- The sitter holds this housing to start and stop a robot head massager, without looking at it.
- Datum: centre of the open underside; x lengthwise, z up.
- Stop switch: a snap-in rocker with a 19 × 12.7 mm body, 11 mm deep plus 6.1 mm tabs, under a 21 × 15 mm rim.
- Start button: snap-in, 12 mm diameter, 11 mm deep plus 5 mm tabs, under a 14 mm rim.
- Both snap into a panel 2.4 mm thick.
- Cord: 4 mm diameter, gripped by a P-clip with one M3 screw; the cord's centre lies 7 mm beside the screw and 2.8 mm off the clip's seat. Pulls must not reach the solder joints.
- A cover of this housing's outline closes the underside with M3 screws. Two lips on it, 68 mm long, 2 mm wide and 2 mm high, reach in 0.2 mm inside the long walls.
- One a year; indoors.

It must fit a palm and hold parts 17 mm deep, with room for wires. The shell is 80 × 32 × 26 mm, with 6 mm corners and a bevelled top edge. The walls are 2.4 mm thick, like the top, where the snap-in parts require it.

The rocker sits at x = 17 and the button at x = -7, so their rims stand 6.5 mm apart and the shapes can be told by touch. Each opening has 0.2 mm of play.

Cover screws enter inserts in posts at both ends. The cord comes in 8 mm off the middle, past the end post, to a clip on a boss that hangs from the roof. The clip takes any pull before the wires do.

One piece a year suits printing in PETG, top face down, with walls, posts and boss growing upward.

CAD program (CadQuery, mm):

```python
"""Hand shell. Open below, with the stop switch and the start button in its top"""

import cadquery as cq

INSERT_D = 4
INSERT_HOLE = 5.8
CASE_WALL = 2.4
CORD_D = 4
CORD_HOLE = 4.6
RELIEF_ARM = 7
RELIEF_T = 0.8
HAND_L, HAND_W, HAND_H, HAND_CORNER, HAND_EDGE = 80, 32, 26, 6, 1.5
HAND_SCREWS = [(s * (HAND_L / 2 - 5), 0) for s in (-1, 1)]
HAND_CLIP_AT = (-24, 1, 8)
SWITCH_X, SWITCH_BODY, SWITCH_PLAY = 17, (19, 12.7), 0.2
BUTTON_X = -7
BUTTON_D = 12


def hand_clip_place():
    """On the boss in the hand control's shell, z downward and x toward the clip's loop."""
    return cq.Plane(origin=HAND_CLIP_AT, xDir=(0, 1, 0), normal=(0, 0, -1))


cavity = (
    cq.Workplane("XY")
    .rect(HAND_L - 2 * CASE_WALL, HAND_W - 2 * CASE_WALL)
    .extrude(HAND_H - CASE_WALL)
    .edges("|Z")
    .fillet(HAND_CORNER - CASE_WALL)
    .cut(cq.Workplane("XY").pushPoints(HAND_SCREWS).circle(INSERT_D).extrude(HAND_H))
)
clip_boss = cq.Workplane(hand_clip_place()).circle(INSERT_D + 0.5).extrude(-(HAND_H - HAND_CLIP_AT[2]))
clip_insert = cq.Workplane(hand_clip_place()).circle(INSERT_D / 2).extrude(-INSERT_HOLE)
screw_inserts = cq.Workplane("XY").pushPoints(HAND_SCREWS).circle(INSERT_D / 2).extrude(INSERT_HOLE)

cord_at = hand_clip_place().toWorldCoords((RELIEF_ARM, 0, CORD_D / 2 + RELIEF_T))
cord = cq.Workplane("YZ", origin=cord_at.toTuple()).circle(CORD_HOLE / 2).extrude(-HAND_L / 2)

top = cq.Workplane("XY", origin=(0, 0, HAND_H))
switch = (
    top.center(SWITCH_X, 0)
    .rect(SWITCH_BODY[0] + SWITCH_PLAY, SWITCH_BODY[1] + SWITCH_PLAY)
    .extrude(-CASE_WALL)
)
button = top.center(BUTTON_X, 0).circle((BUTTON_D + SWITCH_PLAY) / 2).extrude(-CASE_WALL)

shell = (
    cq.Workplane("XY")
    .rect(HAND_L, HAND_W)
    .extrude(HAND_H)
    .edges("|Z")
    .fillet(HAND_CORNER)
    .faces(">Z")
    .edges()
    .chamfer(HAND_EDGE)
    .cut(cavity)
    .union(clip_boss)
    .cut(clip_insert)
    .cut(screw_inserts)
    .cut(cord)
    .cut(switch)
    .cut(button)
)

result = shell
```
